Off its machine, a centrifuge rotor weighing 6 kg with its plates stands on this part, which also clamps the rotor's hardened sleeve to the hub. With the underside of the sleeve's 58 mm collar as datum, a 41 mm nose, with a 0.5 mm fillet where it meets the collar, hangs 4.5 mm down inside the part and must not touch the bench, and the rotor's buckets hang 4 mm down, starting 31 mm from the axis. Four M4x12 screws with heads 7 mm wide and 2.8 mm high go up on a 24.5 mm radius, through the 5 mm collar into threads 7 mm deep; the yearly need is 2,000, and the part gets wet in cleaning.

Buckets 4 mm below the datum and a nose 4.5 mm below it set the thickness: a 5 mm ring keeps them 1 mm and 0.5 mm off the bench.

It is turned from aluminium 6061-T6, light and ample for 59 N. The outside matches the 58 mm collar, and the 41.2 mm bore clears the nose by 0.1 mm a side.

The screw heads must not touch the bench either, so they sit in 7.5 mm counterbores 3 mm deep, 0.2 mm below the face. That leaves 2 mm of ring under each head and 5 mm of screw in the hub.

Each counterbore comes within 0.15 mm of the bore, which would leave a torn sliver. A 4 mm wide gap opens it into the bore instead. The edges of the outside and the bore are broken by 0.4 mm. At the top of the bore this chamfer and the 0.1 mm gap just make room for the nose's 0.5 mm fillet, so it must not be made smaller.

The model, in CadQuery:

```python
"""Foot ring, standing on the bench at Z = 0; the underside of the sleeve's collar rests on its top, at Z = 5."""

import cadquery as cq

EDGE = 0.4
M4_CLEAR = 4.5
SCREW_R = 24.5
HUB_D = 58
RING_T, RING_BORE, RING_SINK_D, RING_SINK, RING_GAP = 5, 41.2, 7.5, 3, 4

ring = (
    cq.Workplane("XY")
    .circle(HUB_D / 2)
    .circle(RING_BORE / 2)
    .extrude(RING_T)
    .edges("%CIRCLE")
    .chamfer(EDGE)
    .faces("<Z")
    .workplane(origin=(0, 0, 0))
    .polarArray(SCREW_R, 0, 360, 4)
    .cboreHole(M4_CLEAR, RING_SINK_D, RING_SINK)
)

gaps = (
    cq.Workplane("XY")
    .polarArray(SCREW_R - RING_SINK_D / 2, 0, 360, 4)
    .rect(RING_SINK_D, RING_GAP)
    .extrude(RING_SINK)
)

result = ring.cut(gaps)
```
